- A nurse turns this knob to draw a sprung locking pin out of a telescopic tube. The pin must then stay out by itself, so that both hands are free.
- Datum: the shoulder on the pin's stem, z outward and x across the tube, with the pin locked.
- Pin: above the shoulder a knurled end, 3 mm across and 7 mm long. It clears the tube after 3.6 mm of lift, and stops at 4.6 mm.
- Spring: 2.6 N locked, 5.6 N drawn.
- Round it: a well 24 mm across at its floor, which is highest at z = -8, and widening outward, open from z = 4. Two fixed lugs stand opposite each other in it, 15 degrees anticlockwise from the tube's line as seen from outside. They reach from 9.3 mm radius to the wall, and are 2.0 mm wide at their rounded tops, at z = -2.2. A 13 mm screw head fills the middle below z = 0.
- Wiped daily with disinfectant.
- Four in a machine, 6,000 a year.

The fixed lugs can do the lifting if the knob carries the ramps. I mould it in ABS, 23.4 mm across, with a skirt whose lower edge forms two face cams.

Over about a quarter turn each cam climbs 4.6 mm, then drops 0.4 mm into a notch. With 0.2 mm of free play at the start, the pin rests at 4.0 mm of lift, 0.4 mm clear of the tube. At the crest it is lifted 4.4 mm, still short of its stop. A step after the notch ends the turn. The spring holds the knob in the notch until it is turned back.

A fin 7 mm high gives the fingers a grip and shows the knob's position. It is hollow, with sides near 1.8 mm, so the face doesn't sink. The fin's top is 2.8 mm thick and may sink a little; rooms 1 mm deeper would bring it to 1.8 mm.

An 8 mm boss seats on the pin's shoulder. Its hole is drilled to 2.95 mm after moulding, so the knurl bites evenly.

As drawn, this press fit won't stand the daily disinfectant. It keeps the ABS round the hole stretched by up to 0.05 / 2.95 = 1.7%, and ABS held above roughly 0.5% cracks when alcohol reaches it. Before it is made, the material must change to acetal, with the mould cut for a shrinkage of about 2%.

The part in CadQuery (millimetres):

```python
"""Lock knob. A quarter turn draws the pin, and a notch keeps it out until the knob is turned back. It is pressed on while the pin stands on the tube between two holes."""

import math
import cadquery as cq

SIDES = (-1, 1)
DRAFT = 1  # degrees, on mouldings
KNOB_WALL = 1.8
KNOB_HOLE_D = 2.95
KNOB_HOLE_L = 7.5
KNOB_PILOT_D = 2.5
LOCK_KNOB = (23.4, 5, 12.4, 7, 6.4, 8)  # diameter, face above the boss's foot, skirt, fin, its root, boss
CAM_Z = -2
CAM_ANGLE = 15
LOCK_CAM = [(-11, 6), (-9, 0), (9, 0), (30, 1.5), (51, 3), (72, 4.6), (78, 4.6), (84, 4.2), (98, 4.2), (99, 6)]  # turn and fall of the skirt's edge: ramp, crest, rest notch


def tan(angle):
    return math.tan(math.radians(angle))


def post(root, tip, d, draft=DRAFT):
    """A drafted boss or core pin from height root to height tip, where it is d across."""
    height = abs(tip - root)
    wide = d / 2 + height * tan(draft)
    bottom, top = (wide, d / 2) if tip > root else (d / 2, wide)
    return cq.Solid.makeCone(bottom, top, height, cq.Vector(0, 0, min(root, tip)))


def knob_hollow(d, face, fin, root, boss):
    """The rooms inside a knob's fin, on both sides of its boss."""
    near, far = boss / 2 + 0.4, d / 2 - KNOB_WALL - 1.5
    rooms = (
        cq.Sketch()
        .push([(side * (near + far) / 2, 0) for side in SIDES])
        .rect(far - near, root - 2 * KNOB_WALL)
        .reset()
        .vertices()
        .fillet(1)
    )
    return (
        cq.Workplane("XY")
        .workplane(offset=face - KNOB_WALL)
        .placeSketch(rooms)
        .extrude(fin - 1, taper=3)
    )


def finned_knob(d, face, skirt, fin, root, boss):
    """A disc with a skirt, a hollow fin along X, and a boss that stands on z = 0."""
    radius, wall = d / 2, KNOB_WALL
    half = [(root / 2 + 1.5, face - 1), (root / 2, face + 1), (root / 2 - 1, face + fin)]
    blade = (
        cq.Workplane("YZ")
        .polyline(half + [(-y, z) for y, z in half[::-1]])
        .close()
        .extrude(radius, both=True)
        .edges("|X and >Z")
        .fillet(1.2)
        .intersect(post(face - 1, face + fin, d - 4, 7))
    )
    return (
        cq.Workplane("XZ")
        .polyline([
            (0, face),
            (radius - 0.2, face),
            (radius, face - skirt),
            (radius - wall + 0.3, face - skirt),
            (radius - wall, face - wall),
            (0, face - wall),
        ])
        .close()
        .revolve(360, (0, 0), (0, 1))
        .faces(">Z")
        .edges()
        .fillet(0.8)
        .union(blade)
        .cut(knob_hollow(d, face, fin, root, boss))
        .union(post(face - wall + 0.3, 0, boss))
    )


def lock_cams():
    """What is cut from the lock knob's skirt to leave its two face cams."""
    middle, foot = LOCK_KNOB[0] / 2 - 0.7, CAM_Z - 8

    def section(turn, top):
        x, y = math.cos(math.radians(turn)), math.sin(math.radians(turn))
        corners = [(middle - 2.5, foot), (middle + 2.5, foot), (middle + 2.5, top), (middle - 2.5, top)]
        return cq.Wire.makePolygon([cq.Vector(r * x, r * y, z) for r, z in corners], close=True)

    return cq.Compound.makeCompound([
        cq.Solid.makeLoft([section(start - angle, CAM_Z - fall) for angle, fall in LOCK_CAM], True)
        for start in (CAM_ANGLE + 90, CAM_ANGLE + 270)
    ])


drilled = True

knob = finned_knob(*LOCK_KNOB).cut(lock_cams())
knob = knob.cut(cq.Workplane("XY").circle(KNOB_PILOT_D / 2).extrude(KNOB_HOLE_L + 2))
if drilled:
    knob = knob.cut(cq.Workplane("XY").circle(KNOB_HOLE_D / 2).extrude(KNOB_HOLE_L))

result = knob
```
